This is the port half of the cover under an aircraft's battery bay; 100 a year. It keeps out rain and smooths the flow at 90 km/h, about 0.4 kPa.

Measure x aft from the rotor centre, y from the centreline to port, z from the ground. The cover starts at a bulkhead whose rear face is at x -73. A frame at x 620 to 623 supports it: side at y 324, underside at z 544, corner radius 95. Inside, structure reaches down to z 514 at x 60. The side skin's lower edge lies at y 330, at about z 560, 890 and 1100 for x 0, 440 and 1000; overlap it from inside. Behind the cover, the tail's bottom skin starts at x 1292, at about z 1150 on the centreline and 1190 at y 330.

A 60 mm landing leg leaves sideways at x 560, z 715. It is plugged in from outside and bends aft and down from about y 300. Two 26 mm vent hoses end at x 1150, z 893, y 70 and 170, pointing aft and 24° down.

The cover is a tray under light air load, and 0.8 mm 5052-H32 is strong enough, but by itself it is not stiff enough. With its inner edge free, the 229 mm of flat sheet beside it on the rear wall would bend like a cantilever at 0.4 kPa, by about 41 mm at 98 MPa. A flat strap across the seam would only cut that to a third, 14 mm, so the strap named below has a 20 mm flange. It takes 0.0004 x 229 = 0.092 N/mm, and is held by bulkhead, frame, 400 mm turn and closing strip. On its longest run, the 693 mm of floor ahead of the frame, it bends by 5 x 0.092 x 693^4 / (384 x 70,000 x 1,640) = 2.4 mm. The sheet beside it, now held at both edges, adds 41 / 48 = 0.9 mm, so the cover gives by about 3 mm, which is stiff enough. H32 is quarter-hard and the draw is 324 mm deep: if the first pieces split or wrinkle at the 400 mm turn, draw annealed blanks. It is drawn from a laser-cut blank, then trimmed and pierced.

The side wall stands at y 325. It joins the floor through a 95 mm radius that matches the frame and spares the sheet a sharp corner. The floor rises gently aft, then turns through a 400 mm radius into a sloping rear wall. That wall stands square to the vent hoses, so their 32 mm holes are round and leave 3 mm all round. Heat-proof silicone fills that ring once the hoses are in, or spray would get in.

The rim climbs from z 590 at the bulkhead to 960 at x 440, and so stands about 70 mm above the side skin's edge there, 5 mm inboard of it; sealant must fill that gap. The rear wall rises past the tail skin's edge too, but about 25 mm ahead of it at the centreline and 45 mm at the corners, so the two alone would leave the bay open there. The tail skin's designer is asked for a closing strip of the same sheet, 80 mm wide, across both halves. It is bonded on from below, to the outside of the wall and of the tail skin, once both are in place.

The leg's hole is 96 mm, because a bent 60 mm tube needs room to be plugged in; it passes with 6 mm to spare. A hole of 104 mm would reach x 622, 2 mm onto the frame; this one stops at x 618. It leaves about 16 mm round the leg open to the rain, so the leg's designer is asked for a rubber collar, 130 mm across and tight on the leg. The collar is 2 mm thick, for the leg's fairing comes within 4 mm of the wall. It is slid on before the leg goes in, and bonded to the wall's outside as the leg goes home. A 6 mm drain sits at x -50, near the tray's lowest edge. The frame closes on the floor, though, so water aft of it can't reach that drain: a second one of 6 mm sits at x 640, y 60. The inner edge stops 1 mm short of the centreline, for a sealed seam. The two halves so leave a 2 mm gap with nothing of their own behind it. The starboard half's designer is asked for the same leg hole and second drain, and for a 60 mm strap of the same sheet across the gap inside, in two lengths that stop at the frame. One edge of the strap is folded up by 20 mm more, except round the 400 mm turn. It is bonded to the starboard half before that goes in, and this half is then bonded to it.

The model, in build123d, leaves out the collar, the closing strip and the strap, which are pieces of their own:

```python
"""Left bay belly. Here y runs to starboard, so this port half lies at negative y; it is drawn to starboard and then mirrored."""

import functools
from typing import NamedTuple
from build123d import *

BOND = 0.1  # glue line
PITCH = {3: 0.5, 4: 0.7, 5: 0.8, 6: 1, 8: 1.25, 10: 1.5, 12: 1.75}
UP = (0, 0, 1)
PORT = (0, -1, 0)


class Bore(NamedTuple):
    """A drilled hole. With thread, it is tapped that deep, and d is the thread's size."""
    at: tuple
    along: tuple
    d: float
    depth: float
    thread: float = 0

    @property
    def drill(self):
        return round(self.d - PITCH[self.d] + 0.01, 1) if self.thread else self.d


def drill(bores):
    """Cuts holes in the part that is being built."""
    tools = []
    for bore in bores:
        way = Vector(bore.along)
        mouth = Plane(Vector(bore.at) - way, z_dir=way)
        tools.append(Solid.make_cylinder(bore.drill / 2, bore.depth + 1, mouth))
        if bore.thread:
            tools.append(Solid.make_cylinder(bore.d / 2, bore.thread + 1, mouth))
    add(tools, mode=Mode.SUBTRACT)


def shape_of(outline):
    """A face from its corners, (x, y) or (x, y, radius)."""
    with BuildSketch() as sketch:
        with BuildLine():
            Polyline(*(p[:2] for p in outline), close=True)
        make_face()
        for x, y, radius in (p for p in outline if len(p) > 2 and p[2]):
            fillet(sketch.vertices().sort_by_distance((x, y, 0))[0], radius)
    face = sketch.face()
    return face if face.normal_at().Z > 0 else -face


DRAIN_D = 6
SKIN_T = 0.8
SEAM = 0.6
KEEL_SEAM = 1
BULKHEAD_X = -75
POD_HALF, POD_EDGE = 325, 95
BAY_PROFILE = [(-260, 458), (1010, 580, 400), (1345, 1330), (-260, 1330)]
BAY_RIM = [(BULKHEAD_X + 2 + BOND, 300), (BULKHEAD_X + 2 + BOND, 590), (440, 960), (1400, 1265), (1400, 300)]
REAR_CROSS = (560, 715)
VENT_HOLES = [(1150, y, 893) for y in (70, 170)]


def region(start, keep=(), less=(), inset=SEAM):
    """What is left of a face in the side view, drawn in all round."""
    with BuildSketch() as outline:
        add(start)
        for face in keep:
            add(face, mode=Mode.INTERSECT)
        for face in less:
            add(face, mode=Mode.SUBTRACT)
    face = outline.faces().sort_by(SortBy.AREA)[-1]
    return Face(face.outer_wire().offset_2d(-inset, Kind.INTERSECTION)) if inset else face


def behind(face, y0=KEEL_SEAM, y1=900):
    """All that lies behind a face of the side view, between two values of y."""
    return Solid.extrude(Plane.XZ.offset(-y0) * face, (0, y1 - y0, 0))


def bay_body(depth=0.0):
    with BuildPart() as body:
        add(behind(region(shape_of(BAY_PROFILE), inset=depth), -100, POD_HALF - depth))
        side = body.faces().sort_by(Axis.Y)[-1]
        fillet([e for e in side.edges() if e.center().X > 0 and e.center().Z < 1300], POD_EDGE - depth)
    return body.part


# The leg's hole stops short of the frame at x 620, and a drain lies on either side of that frame. Silicone fills the rings round the vent hoses
BAY_BORES = [Bore((REAR_CROSS[0] + 10, POD_HALF, REAR_CROSS[1] - 6), PORT, 96, 30), Bore((-50, 60, 460), UP, DRAIN_D, 40), Bore((640, 60, 525), UP, DRAIN_D, 40),
             *(Bore((x + 20, y, z - 9), (-0.913, 0, 0.408), 32, 45) for x, y, z in VENT_HOLES)]


@functools.cache
def bay_belly():
    with BuildPart() as belly:
        add(bay_body())
        add(bay_body(SKIN_T), mode=Mode.SUBTRACT)
        add(behind(shape_of(BAY_RIM)), mode=Mode.INTERSECT)
        drill(BAY_BORES)
    return belly.part


shape = bay_belly()
about = Plane.XZ

with BuildPart() as part:
    add(shape)
    mirror(about=about, mode=Mode.REPLACE)

result = part.part
```
